At a crane's tip, a hydraulic cylinder swings on two stub pins, one each side. Design the plate that holds one pin.

Datum is the pin's axis, x forward, z up. The pin has a 25 mm shank, and its 56 mm flange is fastened to your outer face by four M6 screws on a 42 mm circle. You weld to the outer face of a boom side plate that begins at x -68, runs forward and covers z -175 to -65. A cross tie, 8 mm thick, ends against your inner face at z -200 to -192, x -50 to 20.

The cylinder pushes nearly along x with 45 kN, shared by both sides. A measuring wire also hooks into one of the plates at (-47, 6); its eye needs a 7 mm hole. Outdoors, painted. 200 a year.

The pin stands 65 mm above the boom plate's edge, so the push bends this plate in its own plane. Each side takes 22.6 kN: 22.6 kN x 65 mm = 1.47 kN m. At the edge the plate is 89 mm wide and 12 mm thick, which gives 93 MPa, comfortable for welded S355.

Round the pin the outline has a 32 mm radius, so the 56 mm flange lies fully on the plate. The 25 mm hole is reamed. The pin is relieved for 2 mm under its flange, so 10 mm of the hole bears, with 90 MPa. Four M6 threads hold the flange, with the full 12 mm of plate to screw into.

Below, the plate runs down over the boom plate to z -203. It thus covers the end of the cross tie, which closes the pair into a frame. A small ear at the rear carries the 7 mm wire hole. Both plates have it, so one cut piece serves left and right.

CAD program (build123d, mm):

```python
"""Trunnion plate, drawn flat: x is forward, y is up (the brief's z), and the pin's axis stands at (2500, 270)."""

import math
from build123d import *

LUG_T = 12
WIRE_EYE = (2453, 276)
WIRE_EYE_D = 7
TRUNNION = (2500, 270)
TRUNNION_PCD = 42
CUT = Mode.SUBTRACT


def polar(r, angle):
    return Vector(r * math.cos(math.radians(angle)), r * math.sin(math.radians(angle)))


def ring_of(pcd, count, start=0.0, centre=(0, 0)):
    return [tuple(Vector(centre) + polar(pcd / 2, start + 360 * k / count))[:2] for k in range(count)]


def joined(arcs):
    """A face bounded by arcs (start, middle, end) and the straight lines between them."""
    edges = []
    for (a, m, b), following in zip(arcs, arcs[1:] + arcs[:1]):
        if (a - b).length > 1e-6:
            edges.append(Edge.make_three_point_arc(a, m, b))
        if (b - following[0]).length > 1e-6:
            edges.append(Edge.make_line(b, following[0]))
    face = Face(Wire(edges))
    return face if face.normal_at().Z > 0 else -face


def lobes(*circles):
    """The outline of a band drawn anticlockwise round circles (x, y, radius); a negative radius is hollow, none a sharp corner."""
    circles = [(Vector(c[0], c[1]), c[2] if len(c) > 2 else 0) for c in circles]
    normals = []
    for (p, r), (q, s) in zip(circles, circles[1:] + circles[:1]):
        normals.append(math.degrees(math.atan2((q - p).Y, (q - p).X) - math.acos((r - s) / (q - p).length)))
    arcs = []
    for k, (p, r) in enumerate(circles):
        a, b = normals[k - 1], normals[k]
        sweep = (b - a) % 360 if r > 0 else -((a - b) % 360)
        arcs.append((p + polar(r, a), p + polar(r, a + sweep / 2), p + polar(r, b)))
    return joined(arcs)


def holes(d, *points):
    """Round holes in the open sketch."""
    with Locations(*points):
        Circle(d / 2, mode=CUT)


with BuildPart() as part:
    with BuildSketch():
        add(lobes((2450, 75, 8), (2520, 75, 8), (*TRUNNION, 32), (2452, 280, 10)))
        holes(25, TRUNNION)
        holes(6, *ring_of(TRUNNION_PCD, 4, 0, TRUNNION))
        holes(WIRE_EYE_D, WIRE_EYE)  # for the boom sensor's wire
    extrude(amount=LUG_T)

result = part.part
```
